The cover on a robot's forearm is open at its front end and stops just short of a flat metal plate. This part seals that gap.

Heights are from the forearm's axis, widths from its middle line, on the plate's face.

- The cover's end is an arch with a 3 mm wall. Outside it is about 130 wide at its foot, height 71, and 125 wide at its top, height 125.
- The gap to the plate is 3.6 mm at the foot and grows to 4.6 mm at the top.
- The cover is lowered into place from above, sliding past this part.
- The plate is 127 wide at the cover's foot and 126 near its top, which is at height 126.
- A motor on the plate reaches 53 mm to one side, up to height 93.
- Two of the plate's screws lie in recesses 9.5 mm across, at height 116 and 55 mm to each side. A plug 14 mm across stands out of the plate on the middle line, at height 108.
- At the foot a flat foam seal lies on the forearm at height 70. It is 1 mm thick under the cover and up to 1.5 mm in the gap beyond it.
- Splashes and oil mist, IP54. Make 1,500 a year.

Because the gap changes by 1 mm, the seal must be thick and soft. Foam of 6 mm is squeezed by 40% at the foot and still by 23% at the top. Soft foam also gives way to the cover's foot, which rubs down both legs as it is lowered. A thin sheet would leave the top open.

I cut it as an arch about 8 mm wide, 130 mm across at the foot and 125 at the top. The cover's 3 mm wall lands near the outer edge, and the rest is allowance for a cover that sits a little off. At the foot the arch overhangs the plate by 1.5 mm a side, so only 1.6 mm of the wall has plate behind it. A cover that sits 1 mm off to one side leaves 0.6 mm there. Inside, the band stays more than 2 mm from the motor and 2 mm from the plug. Its upper corners cover the two screws, so it must be peeled off and renewed whenever the plate comes off.

Its feet end at height 71.25. The flat seal swells to as much as 71.5 in the gap, so the two foams meet by 0.25 mm at best. Foam isn't cut that closely, and beside the cover the flat seal is held down to 71. There the feet as drawn stand 0.25 mm clear, and water can get in. The legs must be made 1 mm longer, to end at height 70.25, so that the feet press 0.75 mm into the flat seal even there.

It is glued to the plate, since it has no screws to hold it. Closed-cell sheet keeps water out, and a steel-rule die cuts the arch in one stroke.

The model, in build123d:

```python
"""End gasket. Stuck to the wrist plate; the forearm cover's open end presses into it.
It lies flat here: x is the height from the forearm's axis, y the width from the middle line, and z the foam's thickness."""

import math
from build123d import *

CENTRE = (0, 0)
CLEAR = {3: 3.4, 4: 4.5, 5: 5.5, 6: 6.6, 8: 9, 10: 11, 12: 13.5}


def polar(radius, angle, about=CENTRE):
    return about[0] + radius * math.cos(math.radians(angle)), about[1] + radius * math.sin(math.radians(angle))


def corners(points, radius=None):
    """The outline of a polygon (u, v) or (u, v, radius) with rounded corners."""
    ring = []
    for before, here, after in zip(points[-1:] + points[:-1], points, points[1:] + points[:1]):
        r, p = here[2] if len(here) > 2 else radius, Vector(*here[:2])
        a, b = (Vector(*before[:2]) - p).normalized(), (Vector(*after[:2]) - p).normalized()
        middle = p + (a + b) * (r / abs(a.cross(b).Z))
        ring.append((middle.X, middle.Y, math.copysign(r, b.cross(a).Z)))
    return ring


GASKET_FREE, GASKET = 1.5, 1  # thickness of the flat seal at the foot: free, and under the cover
FOREARM_SIDE = 70
FOREARM_TOP = 125
END_GASKET = 6


def spot(side, level, at=CENTRE):
    u, v = at
    return Vector({"X": (level, u, v), "Y": (u, level, v), "Z": (u, v, level)}[side[-1]])


def sign(side):
    return -1 if side[0] == "-" else 1


def on(side, level, at=CENTRE, turn=0):
    """A place on a face: z points out of it, and x lies at the angle turn from u toward v."""
    return Plane(spot(side, level, at), spot(side, 0, polar(1, turn)), spot(side, sign(side))).location


def arcs(outline):
    """Start, middle and end of the arc that each circle gives to an outline."""
    normals = [math.degrees(math.atan2(b[1] - a[1], b[0] - a[0]) - math.acos((a[2] - b[2]) / math.dist(a[:2], b[:2])))
               for a, b in zip(outline, outline[1:] + outline[:1])]
    for (u, v, r), start, end in zip(outline, normals[-1:] + normals[:-1], normals):
        swept = (end - start) % 360 if r > 0 else -((start - end) % 360)
        yield [polar(r, start + swept * part, (u, v)) for part in (0, 0.5, 1)]


def sketch(outline, side="Z", level=0):
    if len(outline) == 1:
        return Face(Wire.make_circle(outline[0][2], Plane(on(side[-1], level, outline[0][:2]))))
    bends = [[spot(side, level, p) for p in arc] for arc in arcs(outline)]
    return Face(Wire([edge for a, b in zip(bends, bends[1:] + bends[:1]) for edge in (Edge.make_three_point_arc(*a), Edge.make_line(a[2], b[0]))]))


def flat_piece(outline, thick, *bolt_sets):
    """A piece cut from sheet, with clearance holes."""
    with BuildPart() as piece:
        with BuildSketch():
            add(sketch(outline))
            for bolts in bolt_sets:
                with Locations(bolts.places):
                    Circle(CLEAR[bolts.m] / 2, mode=Mode.SUBTRACT)
        extrude(amount=thick)
    return piece.part


foot = FOREARM_SIDE + (GASKET + GASKET_FREE) / 2
half = [(FOREARM_TOP, 62.5, 7), (foot, 65, 1), (foot, 57, 1), (FOREARM_TOP - 8, 54.5, 2)]

result = flat_piece(corners(half + [(y, -z, r) for y, z, r in half[::-1]]), END_GASKET)
```
